A child's fist holds a toy pincer by a bar across the palm. On each side, one piece has to carry the push from that bar forward to a jaw's pivot, as part of a rigid frame.

Take the pivot as (0, 0), with x towards the wrist:

- The pivot is a 4.7 mm axle. A jaw lever with a round end of 3.7 mm radius shares it and fills half of the 7.8 mm layer: the upper half on one side of the toy, the lower half on the other. The lever swings through 30°.
- The bar lies on top and is held by two snap pins, at (40.8, 8.0) and (42.4, 23.9).
- A soft strip hangs below on snap pins at (8, 0) and (32, 0).
- All pins are 4.7 mm, with 6 mm collars sunk 0.7 mm into the face.
- The pivot may see 10 N in any direction in the plane.

The same piece serves left and right. Yearly number: 40,000.

The line through the two bar pins meets the x axis at 40 mm, which is five grid steps from the pivot. So the piece is an angled ABS beam: six holes along the arm, then a foot with three more at 84.2° to it. Two pins in the foot, 16 mm apart, make the joint to the bar rigid.

The worst load is 10 N square to the line from the pivot to the first bar pin, 41.6 mm away: 10 × 41.6 = 416 N·mm. A section through a hole has a modulus of about 45 mm³, which gives 9 MPa, low for ABS. The inner corner is rounded by 1.5 mm.

At the pivot the arm keeps 3.8 mm of its height, with the step 4 mm from the centre, so the lever's end passes with 0.3 mm to spare. Turned over, the arm fits the other side. Holes of 4.9 mm with 6.2 mm counterbores take the pins from either face. Everything is cored from the two mould halves. The outline tapers upwards over its whole height, so they part at the underside, just above its rounded edge; only in the pivot's hole do they meet on the face of the lap.

The model, in CadQuery:

```python
"""Handle arm."""

import math
from itertools import accumulate
import cadquery as cq

pitch = 8
thick = 7.8                         # of a strip or beam
width = 7.4                         # of a beam, and across a bead
hole_d = 4.9
play = 0.2                          # of every running fit; it comes off the shaft
counter_d, counter_depth = 6.2, 0.8
draft = 0.6
edge_r = 0.3
thin = thick / 2
pocket_l, pocket_w, pocket_depth, pocket_r = 6, 5.4, 2.8, 0.25
pocket_ring_d = 8.1                 # the rim round a counterbore is thicker, so that a pocket has no waist
crook_r = 1.5
leg_pitches = 3                     # the long leg of the jaw lever
arm_pitches = 5                     # of a handle arm
foot_pitches = 3                    # its foot, which lies under the palm bar
lap_h, lap_reach = thin - play / 2, pitch / 2       # lever and arm meet in a half lap, so that both turn on one axle
inner_start = (-30.5, -69.5)
inner_headings = [97, 97, 94, 83, 80, 66, 56, 57, 41, 26, 14, -6, -21, -44, -56, -66, -77, -86, -84, -93, -114]
outer_turns = [6, -1, -5, -4, -9, -14, -7, -12, 0, 0]
tip_link_heading = {"A": 178, "B": -43}
outer_heading = {"A": 112, "B": 66}
lever_corner = 8
lever_pivot = lever_corner + leg_pitches
handle_pitches = 10


def step_to(point, heading, length=pitch):
    return point[0] + length * math.cos(math.radians(heading)), point[1] + length * math.sin(math.radians(heading))


def heading_of(a, b):
    return math.degrees(math.atan2(b[1] - a[1], b[0] - a[0]))


def midway(a, b):
    return cq.Location(((a[0] + b[0]) / 2, (a[1] + b[1]) / 2, 0), (0, 0, 1), heading_of(a, b))


def row(start, headings):
    """The beads of a strip as (x, y)."""
    return list(accumulate(headings, step_to, initial=start))


def holes(count, start=(0, 0), heading=0):
    return [step_to(start, heading, k * pitch) for k in range(count)]


hand = {"A": 1, "B": -1}
inner = {"A": row(inner_start, inner_headings)}
inner["B"] = inner["A"][::-1]
outer_headings = list(accumulate(outer_turns, initial=0))
outer = {jaw: row(step_to(inner[jaw][0], tip_link_heading[jaw]), [outer_heading[jaw] + hand[jaw] * h for h in outer_headings]) for jaw in hand}
pivot = {jaw: outer[jaw][lever_pivot] for jaw in hand}
toe_in = math.degrees(math.asin((math.dist(pivot["A"], pivot["B"]) / pitch - handle_pitches) / 2 / arm_pitches))
foot_heading = 90 - toe_in
arm = holes(arm_pitches + 1)
foot = holes(foot_pitches + 1, arm[-1], foot_heading)
legs = [arm, foot]
lap = arm[0]


def pocket_pair(length, breadth, rim_d):
    """What two drafted pockets take away, one from each face of a beam. Between two holes they leave a rim round each."""
    section = (
        cq.Sketch()
        .rect(length, breadth)
        .push([(-pitch / 2, 0), (pitch / 2, 0)])
        .circle(rim_d / 2, mode="s")
        .reset()
        .vertices()
        .fillet(pocket_r)
    )
    core = cq.Workplane("XY").placeSketch(section).extrude(pocket_depth, taper=draft)
    return core.union(core.mirror("XY", (0, 0, thick / 2)))


def round_bore():
    """What a round hole takes away, centred on z = 0 and drafted both ways. It has a counterbore at each end."""
    radius, end, slope = hole_d / 2, thick / 2, math.tan(math.radians(draft))
    floor = end - counter_depth
    half = [
        (radius + floor * slope, floor),
        (counter_d / 2, floor),
        (counter_d / 2 + counter_depth * slope, end),
        (0, end),
    ]
    points = [(r, -z) for r, z in half[::-1]] + [(radius, 0)] + half
    return cq.Workplane("XZ").polyline(points).close().revolve(360, (0, 0, 0), (0, 1, 0))


# the outline runs round the heel, the toe and the crook between arm and foot
r = width / 2
heel, toe = arm[-1], foot[-1]
outward = foot_heading / 2 - 90
crook = step_to(heel, outward + 180, (r + crook_r) / math.cos(math.radians(foot_heading / 2)))

part = (
    cq.Workplane("XY")
    .moveTo(0, -r)
    .lineTo(heel[0], -r)
    .threePointArc(step_to(heel, outward, r), step_to(heel, foot_heading - 90, r))
    .lineTo(*step_to(toe, foot_heading - 90, r))
    .threePointArc(step_to(toe, foot_heading, r), step_to(toe, foot_heading + 90, r))
    .lineTo(*step_to(crook, foot_heading - 90, crook_r))
    .threePointArc(step_to(crook, outward, crook_r), step_to(crook, -90, crook_r))
    .lineTo(0, r)
    .threePointArc((-r, 0), (0, -r))
    .close()
    .extrude(thick, taper=draft)
    .faces("<Z or >Z")
    .edges()
    .fillet(edge_r)
)

# at the lap only the lower half of the beam is left
part = part.cut(
    cq.Workplane("XY", origin=(*lap, lap_h))
    .rect(2 * lap_reach, 2 * width)
    .extrude(thick, taper=-draft)
)

bore = round_bore()
for place in arm + foot[1:]:
    part = part.cut(bore.translate((*place, thick / 2)))

pockets = pocket_pair(pocket_l, pocket_w, pocket_ring_d).val()
for places in legs:
    for a, b in zip(places, places[1:]):
        if lap not in (a, b):
            part = part.cut(cq.Workplane(obj=pockets.moved(midway(a, b))))

result = part
```
